- One sliding bar that turns both latch keys of a load port's door together. It moves 40 mm along a miniature rail.
- Datum: the rail's centre line, and the midpoint between the two key rods' pins.
- Guides: two blocks at −6 and +54 mm, each with four M3 holes, 10 mm along and 15 mm across the rail.
- Key rods: a pressed Ø5 pin for each at ±129 mm, 6 mm to the keys' side of the rail.
- Drive: a lug on top, held by two M4 screws on the centre line at −79 and −43 mm. It is pushed with 123 N either way, 32 mm to the keys' side of that line.
- If one key jams, its rod takes the full push at up to 37° to the rail.
- Little depth behind the door; 400 a year.

A flat plate is the shallowest way to join five neighbours. I cut it by laser from 4.76 mm 304. That thickness gives the M4 screws nearly seven turns of thread and the pressed pins a firm seat, with no nuts underneath.

The worst case is a jammed key. Its rod then pushes sideways with 123 x tan 37°, about 92 N, at the end of the bar. On the long side, 80 mm in from the pin where the plate narrows to 15 mm, the bending stress, with the lug's own moment, comes to about 65 MPa at most, well below yield.

The plate is therefore 15 mm wide at its ends and 25 mm over the guide blocks, where the M3 holes stand 15 mm apart. Ears 13 mm square carry the pins, offset by the 6 mm that the rods need. Corners are rounded by 2 mm.

Laser holes are not true enough for press fits, so all holes are drilled in a jig; those for the pins are reamed to 4.98 mm.

The part in CadQuery (millimetres):

```python
"""Latch link."""

import cadquery as cq

CLEARANCE = {2: 2.4, 2.5: 2.9, 3: 3.4, 4: 4.5, 5: 5.5, 6: 6.6, 8: 9}
HEAVY = 4.76
TIGHT = 0.02  # a press fit's hole is reamed or bored so much under size


def grid(firsts, seconds):
    return [(a, b) for a in firsts for b in seconds]


def row(count, pitch, middle=0):
    return [middle + (k - (count - 1) / 2) * pitch for k in range(count)]


KEY_Y = 129  # SEMI E62 latch keys
LINK_DROP = 30
LINK_PIN_DROP = 24
LINK_PIN_D = 5
LINK_BLOCKS = row(2, 60, 24)
LINK_SCREWS = [(x + dx, y) for x in LINK_BLOCKS for dx, y in grid(row(2, 10), row(2, 15))]
LINK_PINS = grid(row(2, 2 * KEY_Y), [LINK_PIN_DROP - LINK_DROP])
LINK_LUG = -41
LINK_LUG_SCREWS = grid(row(2, 36, LINK_LUG - 20), [0])

ear = 13
left, right = LINK_LUG - 8, LINK_BLOCKS[1] + 14

link = (
    cq.Workplane("XY")
    .rect(2 * KEY_Y + ear, 15)
    .extrude(HEAVY)
    .union(cq.Workplane("XY").center((left + right) / 2, 0).rect(right - left, 25).extrude(HEAVY))
    .union(cq.Workplane("XY").pushPoints(LINK_PINS).rect(ear, ear).extrude(HEAVY))
    .edges("|Z")
    .fillet(2)
)
link = link.pushPoints(LINK_PINS).circle((LINK_PIN_D - TIGHT) / 2).cutThruAll()
link = link.pushPoints(LINK_SCREWS).circle(CLEARANCE[3] / 2).cutThruAll()
link = link.pushPoints(LINK_LUG_SCREWS).circle(4 / 2).cutThruAll()

result = link
```
